Closes the top of an upright tube in a laboratory sampler, steadies the lift screw that turns inside, and is the upper stop of a slider on the tube.

Heights in mm from the tube's top end:
- Tube: 19 across outside, up to 0.15 larger as extruded, and then anodised. It has one radial M2.5 thread at -4.
- Lift screw: a 4 mm journal from -1 to 4.5, which must stay free to move lengthwise.
- Bearing for it: 684, 4 x 9 x 4, at 0 to 4. Its inner ring is 5.6 across.
- Slider: stops at -8, with up to 35 N, each time the machine finds its home.
- It stands above open acid samples: no bare metal outside, no sharp edges, nothing to catch a sleeve.
- 300 a year.

Acetal needs no coating, takes the slider's repeated touch and holds a pressed bearing. Strong acid attacks it, so splashes have to be wiped off. The socket for the tube and the bearing's seat are turned in one chucking, so the screw runs true to the socket. A 19 mm tube has 0.2 of play in there, so the screw can stand 0.1 off the tube's axis.

The cap is 24.5 across and 16 high. Its socket is 19.2 across and 8 deep, which puts the lower face at -8, where the slider meets a broad ring: 35 N over about 113 mm² is 0.3 MPa.

The bearing's seat is 8.92, a press of 0.08 on the outer ring. Beyond it a 6.5 mm relief, 2.5 deep, clears the inner ring and leaves 2 mm above the journal's end. The roof is 1.5 thick and closed against drips.

One countersunk screw holds the cap. The countersink is 5.2 across for a 4.7 head, so a plastic screw sits below the surface and nothing catches. The upper edge and the lower outer edge are chamfered 0.5. The lower one stands 2.7 out from the tube, where a square edge would catch a sleeve; its chamfer takes about a quarter of the slider's ring, which can spare it.

CAD program (CadQuery, mm):

```python
"""Cap. z = 0 is its lower face, 8 below the tube's top end."""

import cadquery as cq

CLEAR = {2.5: 2.9, 3: 3.4, 4: 4.5, 5: 5.5, 6: 6.6}
BEARINGS = {"6805": (25, 28.8, 37, 7), "608": (8, 12.5, 22, 7), "684": (4, 5.6, 9, 4)}  # bore, inner ring, outside, width
LEAD_IN = 0.5
COLUMN_D = 19
COLUMN_FIT = COLUMN_D + 0.2  # the cap goes over a tube at its upper limit, 0.15 large and anodised
CAP_D, CAP_H = 24.5, 16
CAP_SOCKET, CAP_SEAT, CAP_RELIEF = 8, BEARINGS["684"][2] - 0.08, (6.5, 2.5)
CAP_SINK = 5.2


def seat(d, depth, lead=LEAD_IN):
    """A bore up from z = 0 with a lead-in."""
    return (
        cq.Workplane("XZ")
        .polyline([(0, 0), (d / 2 + lead, 0), (d / 2, lead), (d / 2, depth), (0, depth)])
        .close()
        .revolve(360, (0, 0), (0, 1))
    )


width = BEARINGS["684"][3]
cap = (
    cq.Workplane("XY")
    .circle(CAP_D / 2)
    .extrude(CAP_H)
    .faces("|Z")
    .edges()
    .chamfer(LEAD_IN)  # the lower edge stands out from the tube and would catch a sleeve
    .cut(seat(COLUMN_FIT, CAP_SOCKET))
    .cut(cq.Workplane("XY").circle(CAP_RELIEF[0] / 2).extrude(CAP_SOCKET + width + CAP_RELIEF[1]))
    .cut(seat(CAP_SEAT, width, 0.3).translate((0, 0, CAP_SOCKET)))
    .copyWorkplane(cq.Workplane("ZX", origin=(0, CAP_D / 2, CAP_SOCKET / 2)))
    .cskHole(CLEAR[2.5], CAP_SINK, 90, depth=5)
)

result = cap
```
